- Keeps a small electric motor down in its round pod against propeller thrust, 0.25 N at most.
- Datum: centre of the pod's rim, z up. The motor's 7 mm can ends level with the rim; a 2.5 mm nose rises 0.5 and a 1 mm shaft turns in it.
- Pod outside: 9.8 diameter at the rim, 9.9 at 3.4 below.
- Three lugs on the pod at 60°, 180° and 300°, 2.7 wide, reaching radius 5.5. Flat undersides 3.4 below the rim, ramps above.
- Spokes leave the pod at 0°, 120° and 240°, the widest 3.2.
- A spinning hub starts 1.6 above the rim.
- The motor warms up; air should pass between can and pod, radius 3.5 to 4.1.
- Must come off for a motor change. 800,000 a year.

Thrust is only 0.25 N, so the cap is sized for snapping on and for moulding, not for strength. A 0.8 mm disc covers the can and leaves 0.8 mm under the hub. Its 2.66 mm hole clears the motor's nose.

Three loops hang between the spokes and catch the pod's lugs. Each is 5.6 mm wide with a 3.1 mm window. The bar under the window must spread about 0.4 mm to pass its lug, which PP does repeatedly. It then sits 0.2 mm below the lug's flat, so tolerances cannot stop it from catching.

At 800,000 a year the tool should have no slides. The windows therefore run up through the disc's edge, where steel from above can form them. Three slots of 0.8 × 3 mm lie over the gap between can and pod and let warm air out.

The model, in CadQuery:

```python
"""Motor cap."""

import math
import cadquery as cq

DRAFT = 1
LOOP_ANGLES = (60, 180, 300)
POD_R = 4.95
POD_TOP = 19.9
LUG_Z = 16.5
CAP_T, LOOP_R, LOOP_T, LOOP_W, LOOP_WINDOW, LOOP_Z, LOOP_CORNER = 0.8, 5.05, 0.9, 5.6, 3.1, 15.1, (1.3, 0.5)
LOOP_BORE = 4.93, 5.19  # radius inside the loops, under the cap and at their ends
VENT_AT, VENT = 3.9, (0.8, 3)
MOTOR_NOSE = 2.5
PLAY = 0.1


def tan(angle):
    return math.tan(math.radians(angle))


def loop_shapes(start, width, zs, draft, corner):
    """A U with round lower corners, drawn outward from a radius at each of the cap's loops."""
    top = width / 2 - (zs[1] - zs[0]) * tan(draft)
    shape = (
        cq.Workplane("YZ", origin=(start, 0, 0))
        .polyline([(-width / 2, zs[0]), (width / 2, zs[0]), (top, zs[1]), (-top, zs[1])])
        .close()
        .extrude(2 * LOOP_R)
        .edges("|X and <Z")
        .fillet(corner)
    )
    return [shape.rotate((0, 0, 0), (0, 0, 1), a) for a in LOOP_ANGLES]


def loop_outlines():
    return loop_shapes(2, LOOP_W, (LOOP_Z - POD_TOP, 2 * CAP_T), DRAFT, LOOP_CORNER[0])


def loop_windows():
    """Open at the top, so that the mould needs no slide."""
    return loop_shapes(POD_R - 0.3, LOOP_WINDOW, (LUG_Z - POD_TOP - 2 * PLAY, 2 * CAP_T), -DRAFT, LOOP_CORNER[1])


def make_motor_cap():
    """Origin on the pod's rim."""
    low = LOOP_Z - POD_TOP
    gaps = (
        cq.Workplane("XY", origin=(0, 0, low - 1))
        .circle(2 * LOOP_R)
        .circle(POD_R - 0.05)
        .extrude(2 * CAP_T - low + 1)
    )
    for outline in loop_outlines():
        gaps = gaps.cut(outline)

    cap = (
        cq.Workplane("XZ")
        .polyline([
            (MOTOR_NOSE / 2 + 0.08, 0),
            (LOOP_BORE[0], 0),
            (LOOP_BORE[1], low),
            (LOOP_R + LOOP_T + 0.1, low),
            (LOOP_R + LOOP_T, -0.3),
            (LOOP_R + 0.2, CAP_T),
            (MOTOR_NOSE / 2 + 0.08, CAP_T),
        ])
        .close()
        .revolve(360, (0, 0, 0), (0, 1, 0))
        .cut(gaps)
    )
    for window in loop_windows():
        cap = cap.cut(window)

    vent = (
        cq.Workplane("XY")
        .box(*VENT, CAP_T, centered=(True, True, False))
        .edges("|Z")
        .fillet(0.3)
        .translate((VENT_AT, 0, 0))
    )
    for angle in (0, 120, 240):
        cap = cap.cut(vent.rotate((0, 0, 0), (0, 0, 1), angle))
    return cap


result = make_motor_cap()
```
